A control box with a screen and three push buttons hangs on a machine's front post. Its back is open for wiring; design what closes it.

- Datum: the middle of the box's front face.
- Box: 275 mm wide, 230 mm high, 80 mm deep, in 1.5 mm sheet.
- M3 nuts sit in its top and bottom walls, 107.5 mm to each side of the middle and 69.5 mm behind the front.
- Inside is 24 V only.
- The box hangs within the machine's guards, in a dry room, and is wiped by hand.
- A fitter must be able to take the cover off with the box in place, reaching it from above and below.
- Needed: 40 a year.

The nuts are in the top and bottom walls, so the cover needs just two lips, one over each. That makes it a shallow channel: laser-cut from 1.5 mm 304 and folded twice, with no corners to weld.

It is 275 mm long and 234 mm over the lips, which is the box's height plus two sheets and 1 mm of play. At 233 mm there would be no room between lips and walls, and two folded parts can each be a few tenths of a millimetre out, so the cover might jam on the box. The screws draw the lips in and keep the back in its place. The lips are 22 mm deep. The screw holes set the back 2 mm off the box's edges, which keeps these clear of the bends' 2 mm inner radius, so the lips lap the walls by 18.5 mm. A 2 mm slit stays open at each end, which is acceptable for 24 V inside a dry, guarded machine.

Four 3.4 mm holes, 14 mm from the cover's back face, meet the nuts. The screws go in from above and below, where a fitter can reach them, and the back stays plain and easy to wipe.

The part in FreeCAD (millimetres):

```python
"""Control cover. Its outside lies on z = 0, 83.5 mm behind the middle of the box's front face; y points up, and z toward that face."""

import FreeCAD as App
import Part
from FreeCAD import Vector

SHEET, BEND_R = 1.5, 2
CONTROL_BOX = (275, 230, 80)
COVER_LIP, COVER_SCREW_IN, COVER_PLAY = 22, 14, 1  # the play is shared by both lips, for folding tolerance
CLEAR = {3: 3.4, 4: 4.5, 5: 5.5, 6: 6.6, 8: 9, 10: 11, 12: 13.5}
NORTH = Vector(0, 1, 0)
SOUTH = Vector(0, -1, 0)


def drill(shape, spots, face, d, depth):
    """Holes at spots on a face that looks toward `face`."""
    return shape.cut([Part.makeCylinder(d / 2, depth, at, -face) for at in spots])


def rounded_block(length, width, bottom, top, r):
    """A block along x, its two long bottom edges rounded."""
    block = Part.makeBox(length, width, top - bottom, Vector(-length / 2, -width / 2, bottom))
    edges = [e for e in block.Edges
             if abs(e.CenterOfMass.x) < 1e-4 and abs(e.CenterOfMass.z - bottom) < 1e-4]
    return block.makeFillet(r, edges)


def box_cover(w, h):
    """A lid on z = 0 whose two lips lap over the box's walls at +y and -y."""
    outside = rounded_block(w, h + 2 * SHEET, 0, COVER_LIP, BEND_R + SHEET)
    inside = rounded_block(w, h, SHEET, COVER_LIP, BEND_R)
    return outside.cut(inside)


w, h = CONTROL_BOX[0], CONTROL_BOX[1] + COVER_PLAY
part = box_cover(w, h)
for face in (NORTH, SOUTH):
    spots = [Vector(side * (w / 2 - 30), face.y * (h / 2 + SHEET), COVER_SCREW_IN) for side in (-1, 1)]
    part = drill(part, spots, face, CLEAR[3], SHEET)

result = part.removeSplitter()
Part.show(result)
```
